The right side of a waffle iron's lid is closed by this plate, to which one handle arm is screwed. It joins the end of a stainless sheet cover whose outside section is 230 mm long and 51.2 mm high, with 25 mm radii at the top and 2.4 mm ones at the seating edge. From the section's middle, the cover's own ledges end 99 mm to the front and 105 mm to the rear. The baking plate's skirt, whose wall lies 5.5 to 10.5 mm in from this end's outer face, needs a seat between them. The arm is a 10 mm bar on two M4 screws, 72 mm to the front and 88 mm to the rear, 26.5 mm from the seating edge. A hard lift puts 22 N on the arm, 192 mm to the front. Steam and batter must stay out. 1,500 a year.

Since the joint must be tight and wiped clean, the plate is stainless 304, 1.21 mm thick, TIG welded all round and polished. It is laser cut to the cover's outside section and folded once.

The fold makes a ledge 13 mm deep, which reaches across the whole thickness of the skirt's wall. It is 203.2 mm long and centred 3 mm toward the rear, so it fits between the cover's ledges with 0.4 mm at each end. Small reliefs beside the bend let it fold cleanly; the weld fills them.

Two 4.5 mm holes take the arm's screws, 160 mm apart. The lift loads the front one with 22 x 280 / 160 = 39 N and the rear one with 17 N the other way, which is little for M4 screws in this sheet.

The model, in FreeCAD:

```python
"""Right lid end, drawn upside down: y = 0 is the seating edge, x runs to the rear from the section's middle, and z runs inward from the outer face."""

import math

import FreeCAD as App
import Part
from FreeCAD import Vector

SHEET = 1.21
FOLD_R = 2 * SHEET
GAP = 0.4
CLEAR = {3: 3.4, 4: 4.5, 5: 5.5, 6: 6.6, 10: 10.3, 12: 12.3, 20: 20.4}  # clearance holes by thread
SKIRT_Z = -26.5
SPACER_L = 50
PAN, PAN_H, PAN_R, LEDGE = 230, SPACER_L + SHEET, 25, 13
LEDGE_L = PAN - 2 * (LEDGE + GAP)
LEDGE_SHIFT = 3  # the lid's front ledge is this much wider and its rear one narrower, so that no end plate fits another's place
ARM_Z = -53
ARM_SCREWS = (88, -72)

hand = -1
ledge_x = -hand * LEDGE_SHIFT
relief_x = (LEDGE_L + SHEET) / 2

# end plate without its ledge, with y = 0 at the seating edge
plate = Part.makeBox(PAN, PAN_H, SHEET, Vector(-PAN / 2, -PAN_H, 0))
plate = plate.makeFillet(
    PAN_R,
    [e for e in plate.Edges if e.BoundBox.ZLength > SHEET / 2 and e.CenterOfMass.y < -PAN_H + 0.1],
)
plate = plate.makeFillet(
    FOLD_R,
    [e for e in plate.Edges if e.BoundBox.ZLength > SHEET / 2 and e.CenterOfMass.y > -0.1],
)
plate = plate.cut(
    Part.makeBox(LEDGE_L, 2 * FOLD_R, SHEET, Vector(ledge_x - LEDGE_L / 2, -FOLD_R, 0))
)
relief_w = 2 * FOLD_R + SHEET
for x in (ledge_x - relief_x, ledge_x + relief_x):  # bend reliefs, which the weld fills
    plate = plate.cut(
        Part.makeBox(SHEET, relief_w, SHEET, Vector(x - SHEET / 2, -relief_w / 2, 0))
    )
for y in ARM_SCREWS:
    plate = plate.cut(
        Part.makeCylinder(CLEAR[4] / 2, SHEET, Vector(-hand * y, ARM_Z - SKIRT_Z, 0))
    )

# folded ledge
start_x = ledge_x - LEDGE_L / 2


def point(y, z):
    return Vector(start_x, y, z)


def bend_middle(r):
    d = r * math.sqrt(0.5)
    return point(-FOLD_R + d, FOLD_R - d)


profile = Part.Wire(
    [
        Part.makePolygon([point(-LEDGE, SHEET), point(-LEDGE, 0), point(-FOLD_R, 0)]),
        Part.Arc(point(-FOLD_R, 0), bend_middle(FOLD_R), point(0, FOLD_R)).toShape(),
        Part.makePolygon(
            [point(0, FOLD_R), point(0, LEDGE), point(-SHEET, LEDGE), point(-SHEET, FOLD_R)]
        ),
        Part.Arc(
            point(-SHEET, FOLD_R), bend_middle(FOLD_R - SHEET), point(-FOLD_R, SHEET)
        ).toShape(),
        Part.makeLine(point(-FOLD_R, SHEET), point(-LEDGE, SHEET)),
    ]
)
ledge = Part.Face(profile).extrude(Vector(LEDGE_L, 0, 0))

result = plate.fuse(ledge).removeSplitter()
Part.show(result)
```
